We need a stiffener for the joint at the top of a floor column that carries a jib. Six of them stand under the column's flange, evenly spaced and each midway between two bolts.

The column is 168 mm in outside diameter. The flange lies square on its end, 250 mm across and 15 mm thick, with six M12 bolts on a 210 mm circle. A weld bead runs round the corner between the two. Down the column, the next obstacle is a cover whose edge lies 102 mm below the flange's underside.

The jib tilts the joint with 3.5 kNm in any direction. The worst bolt then pulls 4 × 3,500 ÷ (6 × 0.21) = 11 kN, and one stiffener should be able to take that. Indoor use, painted. Yearly need: 1,200.

A flat triangle does this job, laser cut from 8 mm S235 and welded along both edges.

The bolt's 11 kN acts 21 mm outside the column. On the 82 mm of edge that touches the column, that gives 11,100 × 21 ÷ (8 × 82² ÷ 6) = 26 MPa, so 8 mm is ample.

The plate reaches 38 mm outward, 3 mm short of the flange's rim, which leaves a ledge for the weld. It runs 90 mm down and stops 12 mm above the cover. The inner corner is clipped by 8 mm to pass the bead between column and flange. Both tips end in 6 mm blunt toes, because a sharp point would melt away in the weld.

CAD program (CadQuery, mm):

```python
"""Gusset, drawn upside down: y runs down the column from the flange's underside, and x outward from the column's face."""

import cadquery as cq

GUSSET_W, GUSSET_H, GUSSET_T, GUSSET_TOE = 38, 90, 8, 6
BEAD_CLIP = 8  # corners are clipped to pass a weld bead

width = GUSSET_W
height = GUSSET_H
toe = GUSSET_TOE
thickness = GUSSET_T

plate = (
    cq.Workplane("XY")
    .polyline([(BEAD_CLIP, 0), (width, 0), (width, toe), (toe, height), (0, height), (0, BEAD_CLIP)])
    .close()
    .extrude(thickness)
)

result = plate
```
